Short shaft that joins a robot's arm to its drive through the body's wall; two in each robot, 100 a year.

- Runs in a plastic bush of 10 mm bore, 7 mm long, which also takes thrust both ways. Total end play: 0.2 mm.
- Outer end: the nylon arm has a pocket 15.4 mm across and 2.2 deep, with a flat 6.2 mm from the axis. An M3 insert lies on the axis behind it. The screw is M3 × 20, put in from the body's inside, and needs 3.5 mm or more of thread.
- Inner end: a drive lever, 6 mm thick, 8 mm bore, with an M3 set screw at half its thickness, on the same side as the arm's flat.
- Torque 0.18 N m; 350 N sideways when the arm is pulled against its stop with 50 N at its tip, 104 mm from the axis (the stop bears 13 mm from it: 50 × 104/13 − 50).

The hub is a bearing journal with a joint at each end, so I turn it in aluminium, with lever seat, journal and thrust face in one chucking.

The journal is 9.95 mm across and 7.2 long: 0.1 mm longer than the bush at each end. The 350 N gives 350/(9.95 × 7) = 5 MPa in the bush on average. Outside it a 15 mm collar, 3 thick, takes thrust and sits in the arm's pocket; a flat 6 mm from the axis keeps the arm from turning on it. The pocket's flat stands 0.2 mm off, so the screw's clamping carries the torque at first; if that slips, the arm turns 2.6° either way before the flat takes over.

At the inner end a 7.98 mm seat carries the lever, and its step to the journal sets the lever's place. A notch 3.4 mm wide gives the set screw a flat to press on and stops the lever from sliding off. With 16.2 mm in all, the 20 mm screw reaches 3.8 mm into the insert through a 3.4 mm bore.

The part in CadQuery (millimetres):

```python
"""Shoulder hub. z = 0 is its inner end; the collar's flat and the set screw's notch face +x."""

import cadquery as cq

CLEAR = {2: 2.3, 2.2: 2.5, 2.5: 2.7, 2.9: 3.2, 3: 3.4}  # screw: its clearance hole
BUSH_L = 7
HUB_D, HUB_SEAT_D, HUB_CHAMFER, HUB_PLAY = 9.95, 7.98, 0.3, 0.1  # collar and lever stand this far off the bush's two ends, which take all thrust
COLLAR_D, COLLAR_T, COLLAR_FLAT = 15, 3, 6  # the arm is screwed down on it
NOTCH_FLAT, NOTCH_W = 3.4, 3.4  # for the lever's set screw
LEVER_T = 6
HUB_L = LEVER_T + BUSH_L + 2 * HUB_PLAY + COLLAR_T


seat = cq.Workplane("XY").circle(HUB_SEAT_D / 2).extrude(LEVER_T).faces("<Z").edges().chamfer(HUB_CHAMFER)
journal = (
    cq.Workplane("XY", origin=(0, 0, LEVER_T))
    .circle(HUB_D / 2)
    .extrude(HUB_L - LEVER_T - COLLAR_T)
    .faces("<Z")
    .edges()
    .chamfer(HUB_CHAMFER)
)
collar = (
    cq.Workplane("XY", origin=(0, 0, HUB_L - COLLAR_T))
    .circle(COLLAR_D / 2)
    .extrude(COLLAR_T)
    .faces(">Z")
    .edges()
    .chamfer(HUB_CHAMFER)
)
flat = cq.Workplane("XY", origin=(COLLAR_FLAT, 0, 0)).box(COLLAR_D, 2 * COLLAR_D, 2 * HUB_L, centered=(False, True, True))
notch = cq.Workplane("XY", origin=(NOTCH_FLAT, 0, LEVER_T / 2)).box(HUB_D, HUB_D, NOTCH_W, centered=(False, True, True))

hub = seat.union(journal).union(collar).faces(">Z").workplane(origin=(0, 0, HUB_L)).hole(CLEAR[3]).cut(flat).cut(notch)

result = hub
```
